- Floor of the flight computers' compartment under a pilot's seat. It is fitted from below and closes a frame of welded tubes.
- Datum: the craft's centre line, and y = 0 at the seat's middle, rearward positive.
- Cross tubes, 30 mm wide, at y = -101.6 and 228.4, each with M4 threads facing down at x = ±100.
- Lengthwise tubes, 30 mm wide, at x = ±200, with M4 threads facing down at y = -10 and 160.
- All these threads are rivet nuts, whose heads stand 1 mm below the tubes. The floor rests on them.
- Welding may shift the tubes by about a millimetre.
- Hanging below the tubes: M6 lock nuts at x = ±130 on both cross tubes; M8 nuts with 16 mm washers at x = ±200, y = 115.
- Carried: 0.5 kg of electronics on four gel mounts with M3 threads, at x = ±75, y = 22 and 118.
- Dry, some dust. Two a year.

This is a flat plate, since the tubes already make the compartment's walls. I cut it by laser from 3 mm 5052-H32 and anodise it black. At 424 × 360 mm it covers the cross tubes to their outer edges, and stops 3 mm inside the outer edges of the lengthwise ones. As it rests on the nuts' heads, a 1 mm slit stays open all round and lets dust in. To close it, soft foam tape, 2 mm thick and 5 mm wide, must be stuck under the tubes along their inner edges; the screws squeeze it to 1 mm.

Scatter in the welded tubes decides the holes. The front pair is 4.5 mm wide and locates the plate. The other six holes are 7.5 mm wide, with 16 mm M4 penny washers under the screws' heads. Slots of 4.5 mm, lengthwise at the rear and crosswise at the sides, would take up tubes that shift sideways, but not along their own length: there the front holes and a screw's own hole would give 0.25 mm each, so a shift of 1 mm would leave the screw 0.5 mm off its thread. A round 7.5 mm hole gives 1.75 mm every way, enough for a tube that shifts 1 mm along and 1 mm across, which is 1.4 mm in all. The rivet nuts' heads are 9 mm wide, so the plate still rests on them. The program draws the plate alone: the washers and the foam tape are bought, and added as it is fitted.

The seat's nuts get 16 mm clearance holes. The belt's nuts, near the edges, get 22 mm wide notches that pass their washers. The belt and seat bolts can therefore stay tight while the tray is taken down. Four 3.4 mm holes take the gel mounts' screws.

CAD program (CadQuery, mm):

```python
"""Avionics tray. The floor of a box whose walls are the cross tubes and lengthwise tubes, and whose lid is the seat's metal pan; z = 0 is its underside."""

import cadquery as cq

TUBE_W = 30
BOX_FRONT, SHIM_T = 245, 1.6  # the rear cross tube lies a washer's thickness ahead of the battery boxes, which begin at y = 245
SEAT_MEMBER_Y = BOX_FRONT - SHIM_T - TUBE_W / 2
MEMBER_PITCH = 330
BEARER_X = 200  # two lengthwise tubes under the seat, which anchor the belt
SCREW_HOLE = 4.5
M3_HOLE = 3.4
WIDE_HOLE = 7.5  # lets the welded tubes lie 1.75 off in any direction; penny washers cover it
THICK_SHEET = 3
SEAT_BOLT_X = 130
BELT_Y = 115
AVIONICS_W = 424
AVIONICS_SCREW_X = 100
AVIONICS_SCREW_YS = (-10, 160)
FLIGHT_Y = 70
DAMPER_PITCH = (150, 96)
SIDES = (1, -1)


def corners(width, length):
    return [(sx * width / 2, sy * length / 2) for sx in SIDES for sy in SIDES]


SEAT_MEMBER_YS = (SEAT_MEMBER_Y - MEMBER_PITCH, SEAT_MEMBER_Y)
SEAT_BOLTS = [(s * SEAT_BOLT_X, y) for s in SIDES for y in SEAT_MEMBER_YS]
FRONT_SCREWS, REAR_SCREWS = ([(s * AVIONICS_SCREW_X, y) for s in SIDES] for y in SEAT_MEMBER_YS)
BEARER_SCREWS = [(s * BEARER_X, y) for s in SIDES for y in AVIONICS_SCREW_YS]
DAMPER_SPOTS = [(x, FLIGHT_Y + y) for x, y in corners(*DAMPER_PITCH)]

tray = (
    cq.Workplane("XY")
    .center(0, sum(SEAT_MEMBER_YS) / 2)
    .box(AVIONICS_W, MEMBER_PITCH + TUBE_W, THICK_SHEET, centered=(True, True, False))
    .edges("|Z")
    .fillet(6)
    .faces(">Z")
    .workplane(origin=(0, 0, 0))
    .pushPoints(FRONT_SCREWS)
    .hole(SCREW_HOLE)  # these two locate the tray
    .pushPoints(REAR_SCREWS + BEARER_SCREWS)
    .hole(WIDE_HOLE)
    .pushPoints(SEAT_BOLTS)
    .hole(2 * 8)  # clears the seat's nuts
    .pushPoints([(s * AVIONICS_W / 2, BELT_Y) for s in SIDES])
    .slot2D(AVIONICS_W - 2 * BEARER_X + 22, 22)
    .cutBlind(-THICK_SHEET)  # and the belt's
    .pushPoints(DAMPER_SPOTS)
    .hole(M3_HOLE)
)

result = tray
```
